Inside a rotary table, each of two spindles turns a 1 mm spring-steel brake disc, and this part clamps the disc's middle against the end of a worm wheel's hub, so that 600 N m passes from disc to hub by friction. The hub is 88 mm across, its end chamfered by 0.5, eight M8 cap screws on a 72 circle pull everything together, and a 50 mm shaft runs through. Outside the hub the disc must stay free to flex by 0.05 mm, and fixed screw heads face it 12.4 mm away; all of this runs in gear oil, and 60 pieces are needed a year.

Without a ring, eight screw heads would press the thin disc in eight patches only. This one spreads their load round the whole hub. It is laser-cut from 3 mm C45, as a flat ring with plain holes needs no other shaping.

Its outside, 88 mm, equals the hub's. The disc is therefore gripped to within 0.5 mm of the same edge on both faces and flexes freely from there outward. The bore of 50.4 clears the shaft, and the 9 mm holes clear the M8 screws.

At 25 kN a screw and a friction of 0.1, the face between disc and hub holds 8 x 25,000 x 0.1 x 0.036 = 720 N m, against the 600 asked.

Thickness is limited by the fixed screw heads opposite: 3 mm of ring and 8 mm of M8 head take 11 of the 12.4 mm, and 1.4 remains as running clearance.

The model, in FreeCAD:

```python
"""Rotary disc ring."""

import FreeCAD as App
import Part
from FreeCAD import Vector
from math import cos, radians, sin

CLEARANCE = {8: 9}


def polar(r, angle):
    return r * cos(radians(angle)), r * sin(radians(angle))


def circle(d, n, start=0):
    return [polar(d / 2, start + 360 * k / n) for k in range(n)]


hub_d = 88
hub_screws = circle(72, 8, 22.5)
shaft_d = 50
DISC_RING_T = 3

ring = Part.makeCylinder(hub_d / 2, DISC_RING_T)
bore = Part.makeCylinder((shaft_d + 0.4) / 2, DISC_RING_T)
hub_holes = [Part.makeCylinder(CLEARANCE[8] / 2, DISC_RING_T, Vector(x, y, 0)) for x, y in hub_screws]

result = ring.cut([bore] + hub_holes)
Part.show(result)
```
